- Ceiling of an air shower's chamber and tray for the cables above it. It ties the two side cases together at the top.
- Datum: the middle of the ceiling's underside; x across the passage, y along it, z up.
- Side cases at x = ±400 mm: M5 threads at y = ±400 and ±450, z = 45; cable ways for 32 mm grommets at y = ±180, z = 45.
- Door headers below, ends at y = ±500. At the -y end: M5 screws from below at x = -280, -90 and 320, y = -413; 32 mm grommets at x = 40 and 200, y = -445. The +y end is the same, turned half round.
- Lamp, 0.65 kg, lying on the ceiling: lens 580 x 60 mm, flush below; four 4.8 mm holes at x = ±310, y = ±30.
- Flat lid at z = 99, M4 screws at x = ±120 and ±360, y = ±480.
- M5 earth point.
- Underside wiped with isopropanol.
- 300 a year.

The ceiling, the cable tray and the tie between the cases can be one open box, 800 x 1,000 mm and 99 mm deep. It is laser-cut with all its openings and folded from 1 mm stainless steel 304, which people can wipe with isopropanol without harming a coating.

The side walls lie flat against the cases. Their screw holes are 6.6 mm for M5, so the box can shift 0.8 mm any way to meet the threads of two separately built cases. These walls have no lip at the top, which keeps the screws within reach from above.

The end walls do have one, 30 mm wide and turned inward. It carries the lid and its eight M4 nuts. These, the M5 nuts for the headers and the studs for lamp and earth are pressed in, because 1 mm sheet holds no thread.

The lamp opening is 581 x 61 mm, half a millimetre more than the lens on each side. The lamp's flange rests on the ceiling round it, so the sheet carries the weight and the nuts only hold it in place.

The model, in build123d:

```python
"""Roof case."""

from functools import reduce
from itertools import product as combinations
from operator import mul
from build123d import *

DEPTH = 1000
HEIGHT = 2200
PASSAGE = 800
CEILING = 2100
SHEET = 1
FLANGE = 20
CLEAR = {3: 3.4, 4: 4.5, 5: 5.5, 6: 6.6, 10: 11}  # clearance holes
CLINCH = {4: (5.4, 7.9, 2), 5: (6.4, 8.7, 2), 6: (8.7, 11, 4)}  # clinch nuts: hole, body, height
PANEL_GAP = 1
CASE_TOP = HEIGHT - SHEET
ROOF_SCREW_Y, ROOF_SCREW_Z = (400, 450), 2145
ROOF_PORT_Y, ROOF_PORT_Z = 180, 2145  # cable ways from bay to roof, mains on one side and 24 V on the other
ROOF_PORTS = [(s * ROOF_PORT_Y, ROOF_PORT_Z) for s in (-1, 1)]
PORT_D = 32
FRAME_DEPTH = 75
FRAME_SCREW_Y = FRAME_DEPTH + 12
HEADER_SCREW_X = (-280, -90, 320)
LOCK_X = 200
LOCK_SCREW_Y = 61
REED_X = 40
REED_Y = 61
HEADER_PORTS = [(LOCK_X, LOCK_SCREW_Y), (REED_X, REED_Y)]
ROOF_H, ROOF_LIP = CASE_TOP - CEILING, 30
LID_SCREWS = [(x, s * (DEPTH / 2 - 20)) for s in (-1, 1) for x in (-360, -120, 120, 360)]
CEILING_PORTS = [(x, FRAME_DEPTH - FLANGE) for x, _ in HEADER_PORTS]
LENS = (580, 60)
LENS_R = 3
LAMP_STUDS = [(x, y) for x in (-310, 310) for y in (-30, 30)]
ROOF_EARTH = (-170, 220)


def wall(x=0, y=0, z=0):
    """A frame on a plane parallel to the chamber wall: X along y, Y up, Z into the side case."""
    return Pos(x, y, z) * Plane.YZ.location


def front(x=0, y=0, z=0):
    """A frame on a plane parallel to the door: X along x, Y up, Z out of the cabinet."""
    return Pos(x, y, z) * Plane.XZ.location


def up(z):
    return Pos(0, 0, z)


def spots(points, z=0):
    return [Pos(x, y, z) for x, y in points]


def places(*levels):
    """Every chain of one location from each level; a level is a location or a list of them."""
    return [reduce(mul, chain) for chain in combinations(*(v if isinstance(v, list) else [v] for v in levels))]


SAME = Pos()
ABOUT = Rot(0, 0, 180)
CASES = RIGHT, LEFT = places([SAME, ABOUT], Pos(PASSAGE / 2, 0, 0))
DOORS = places([SAME, ABOUT], Pos(0, -DEPTH / 2, 0))  # exit, entry
CUT = Mode.SUBTRACT
ON = (Align.CENTER, Align.CENTER, Align.MIN)


def both(half):
    return -half, half


def holes(frame, points, d, depth=4):
    """Round holes at points of a frame, reaching depth to either side of it."""
    with Locations(*places(frame, spots(points))):
        Cylinder(d / 2, 2 * depth, mode=CUT)


def window(frame, size, radius, depth=4):
    with BuildSketch(Plane(frame)) as opening:
        RectangleRounded(*size, radius)
    extrude(opening.sketch, depth, both=True, mode=CUT)


def folded(path, t, radii=None):
    """The section of a folded sheet that lies to the left of path. radii: inside, one for each corner."""
    points = [Vector(*p) for p in path]
    ways = [(b - a).normalized() for a, b in zip(points, points[1:])]
    lefts = [Vector(-w.Y, w.X) for w in ways]
    other = [p + (a + b) * (t / (1 + a.dot(b))) for p, a, b in zip(points, lefts[:1] + lefts, lefts + lefts[-1:])]
    with BuildSketch() as section:
        Polygon(*points, *reversed(other), align=None)
        for k, r in enumerate(radii or [t] * (len(path) - 2), 1):
            turns_left = ways[k - 1].cross(ways[k]).Z > 0
            for corner, outside in ((points[k], turns_left), (other[k], not turns_left)):
                fillet(section.vertices().sort_by_distance(corner)[0], r + t * outside)
    return section.sketch


def fold(frame, path, t, span, radii=None):
    """A folded sheet: its section lies in the frame's XY and runs over span along the frame's Z."""
    extrude(frame * Pos(0, 0, span[0]) * folded(path, t, radii), span[1] - span[0], dir=Plane(frame).z_dir)


def pan(length, width, t, walls, radius=None):
    """A tray on z = 0. walls: (height, return lip, length or None) toward +x, +y, -x and -y."""
    outer = (radius or t) + t
    Box(length - 2 * outer, width - 2 * outer, t, align=ON)
    for k, (height, lip, span) in enumerate(walls):
        out, along = (length / 2, width) if k % 2 == 0 else (width / 2, length)
        path = [(out - 2 * outer, 0), (out, 0), (out, height)] + [(out - lip, height)] * bool(lip)
        fold(Rot(0, 0, 90 * k) * front(), path, t, both((span or along - 2 * outer) / 2), [outer - t] * (len(path) - 2))


with BuildPart() as sheet:
    pan(PASSAGE, DEPTH, SHEET, [(ROOF_H, 0, None), (ROOF_H, ROOF_LIP, None)] * 2)
    window(SAME, [side + PANEL_GAP for side in LENS], LENS_R)
    holes(SAME, LAMP_STUDS, 4)
    holes(SAME, [ROOF_EARTH], 5)
    holes(up(ROOF_H), LID_SCREWS, CLINCH[4][0])
    for side, end in zip(places(Pos(0, 0, -CEILING), CASES, wall()), DOORS):
        holes(side, [(s * y, ROOF_SCREW_Z) for s in (-1, 1) for y in ROOF_SCREW_Y], CLEAR[6])
        holes(side, ROOF_PORTS, PORT_D)
        holes(end, [(x, FRAME_SCREW_Y) for x in HEADER_SCREW_X], CLINCH[5][0])
        holes(end, CEILING_PORTS, PORT_D)

result = sheet.part
```
